This cross frame joins wing, floors and skin of a small cargo aircraft. Three are needed a year. Datum: fuselage centre line and ground, in mm.

- Hull here: a rounded square 271 wide, from z = 155 to 469. Keep 2.5 inside it for the skin.
- Longerons, 6 wide, at x = ±80; their inner edges lie at about z = 172 and 452.
- Floor tabs, 24 x 3, at z = 222: x = ±56 from the front, ±22 from behind.
- Beam tenons, 3 wide and 6 high, at z = 214: x = ±72 and ±80.
- Wing plates, upright at x = ±100, with tabs 24 high and 3 thick centred on z = 385.
- Hatch rails, 3 thick, at x = ±75.2, reaching down to z = 450.
- Glued on: a hatch lug in front, x = ±16, z = 446 to 456; the landing gear's seat behind, x = ±62 to ±77, z = 163 to 181.
- Leads pass through the middle.
- Loads: 100 N up at each wing plate in a 2 g turn; 88 N down from the rear floor and 34 N from the front one at touch-down.
- Dry interior, some damp.

Most neighbours arrive as tabs, tenons or strips, so a flat plate with slots locates them in one cut. I laser-cut it from 3 mm birch plywood, which bonds well to the other wooden parts.

Most of the frame is a ring 18 wide, which leaves the middle open for leads. That ring alone would miss the wing plates: its inner edge lies near x = 112 there, and their tabs at x = 100. So the sides widen inward to x = 92 around them.

A cross bar from z = 205 to 230 holds the floor tabs and beam tenons. Taken as a beam resting on the ring, it sees 4.6 N m from the two floors, about 16 MPa beside the tab slots.

Slots are 0.2 larger than tabs and tenons, for glue and easy plugging. The longeron slots are open to the outside, so the longerons can be laid in after the frames stand. The rail notches are open at the top and 4 wide, so the hatch drops in freely.

CAD program (FreeCAD, mm):

```python
"""Front wing frame, drawn flat: X runs across from the centre line, Y is the height above ground (z in the text), and Z points forward from mid-thickness."""

import math
import FreeCAD as App
import Part
from FreeCAD import Vector


class Hull:
    """A streamlined body along y. Rows: y, half width, bottom, top. Fullness: 2 is an ellipse, 4 a rounded square."""

    def __init__(self, rows, fullness):
        self.rows = rows
        self.fullness = fullness
        self.lines = Part.BSplineCurve()
        self.lines.interpolate(Points=[Vector(*row[1:]) for row in rows], Parameters=[self.pace(row[0]) for row in rows])

    def pace(self, y):
        """Stations crowd toward a round nose."""
        return math.sqrt(y - self.rows[0][0] + 1)

    def size(self, y, inset=0.0):
        """Half width, bottom and top at y, that far under the surface."""
        here, next_to = (self.lines.value(self.pace(v)) for v in (y, y + 0.01))
        return [a + way * inset * math.hypot(1, (b - a) / 0.01) for a, b, way in zip(here, next_to, (-1, 1, -1))]

    def height(self, y, x, side, inset=0.0):
        """The z of the top (side 1) or the bottom (-1) at x, y."""
        half, bottom, top = self.size(y, inset)
        return (top + bottom) / 2 + side * (top - bottom) / 2 * (1 - (x / half) ** self.fullness) ** (1 / self.fullness)

    def ring(self, half, bottom, top):
        """Points x, z round a section, from its keel."""
        count, points = 48, []
        for k in range(count):
            across, up = math.sin(2 * math.pi * k / count), -math.cos(2 * math.pi * k / count)
            reach = (abs(across) ** self.fullness + abs(up) ** self.fullness) ** (-1 / self.fullness)
            points.append((half * reach * across, (top + bottom) / 2 + (top - bottom) / 2 * reach * up))
        return points


def loop(points, thickness):
    """A plate with a smooth outline through the points, centred on z = 0."""
    curve = Part.BSplineCurve()
    curve.interpolate(
        Points=[Vector(x, y, -thickness / 2) for x, y in points],
        PeriodicFlag=True,
        Parameters=[float(k) for k in range(len(points) + 1)])
    return Part.Face(Part.Wire([curve.toShape()])).extrude(Vector(0, 0, thickness))


BOND = 0.15  # glue line
PLAY = 0.2  # round plugs and tabs
PLY = 3  # frames, floors and ribs
FUSELAGE = Hull((
    (-657, 60, 269, 273), (-645, 72, 254, 299), (-586, 92, 222, 353), (-513, 104, 195, 389), (-438, 113, 175, 414),
    (-280, 126, 157, 451), (-110, 135, 155, 469), (80, 142, 156, 467), (280, 147, 157, 448), (500, 148, 159, 421),
    (720, 138, 174, 395), (950, 110, 224, 375), (1120, 76, 296, 366), (1230, 50, 348, 357)), 3.8)
FUSELAGE_SKIN = 0.5
SEAM = 80  # the flanks meet hatch and belly at this x, over the longerons
FRAME_Y = (-520, -100, 330, 720, 953)
FRAME_RING = (24, 18, 18, 18, 16)
SKIN_TAPE = 2
LONGERON_T, LONGERON_H = 6, 8  # their outer edges are bevelled to the skin, so that both sides of a seam lie on wood
RAIL_X, RAIL_H = SEAM - LONGERON_T / 2 - 0.3 - PLY / 2, 13  # the hatch's rails
FLOOR_Z = 222
TAB = 24
TRAY_TAB_X = 56
FLOOR_TAB_X = 22
STRINGER_X = (72, SEAM)
TENON_Z = 214
TENON_H = 6
ROOT_PLATE_X, ROOT_TAB_Z = 100, 385  # plates that carry the wing's sleeve
UNDER_SKIN, UNDER_HATCH = FUSELAGE_SKIN + SKIN_TAPE, FUSELAGE_SKIN + BOND


def longeron_edge(y, side, x=SEAM):
    return FUSELAGE.height(y, x, side, UNDER_SKIN)


def longeron_back(y, side):
    """Its square edge, toward the fuselage's middle."""
    return longeron_edge(y, side) - side * LONGERON_H


def rail_edge(y):
    return FUSELAGE.height(y, RAIL_X + PLY / 2, 1, UNDER_HATCH)


def block(x, y, width, height):
    """A box centred on x, y that reaches through the plate."""
    return Part.makeBox(width, height, 2 * PLY, Vector(x - width / 2, y - height / 2, -PLY))


number = 1

y, ring = FRAME_Y[number], FRAME_RING[number]
faces = (y - PLY / 2, y + PLY / 2)
(w0, b0, t0), (w1, b1, t1) = (FUSELAGE.size(v, UNDER_SKIN) for v in faces)
half, bottom, top = min(w0, w1), max(b0, b1), min(t0, t1)

# the opening leaves wood round the floor, the stringers and the root plates
keep = [block(0, FLOOR_Z, 2 * half, 16), block(0, TENON_Z, 2 * half, TENON_H + 12)]
for side in (1, -1):
    pad = block(side * (ROOT_PLATE_X + 32), ROOT_TAB_Z + 20, 80, 80)
    keep.append(pad.makeFillet(8, [e for e in pad.Edges if e.BoundBox.ZLength > PLY]))
opening = loop(FUSELAGE.ring(half - ring, bottom + ring, top - ring), 2 * PLY).cut(keep)

cuts = list(opening.Solids)
rail_seat = min(map(rail_edge, faces)) - RAIL_H - 1
for way in (1, -1):
    for side, end in ((1, min), (-1, max)):
        seat = end(longeron_back(v, side) for v in faces) - side * BOND
        cuts.append(block(way * SEAM, seat + side * 25, LONGERON_T + PLAY, 50))
    # notches for the hatch's rails
    cuts.append(block(way * RAIL_X, rail_seat + 25, PLY + 1, 50))
    for x in (TRAY_TAB_X, FLOOR_TAB_X):
        cuts.append(block(way * x, FLOOR_Z, TAB + PLAY, PLY + PLAY))
    for x in STRINGER_X:
        cuts.append(block(way * x, TENON_Z, PLY + PLAY, TENON_H + PLAY))
    cuts.append(block(way * ROOT_PLATE_X, ROOT_TAB_Z, PLY + PLAY, TAB + PLAY))

plate = loop(FUSELAGE.ring(half, bottom, top), PLY).cut(cuts).removeSplitter()

result = plate
Part.show(result)
```
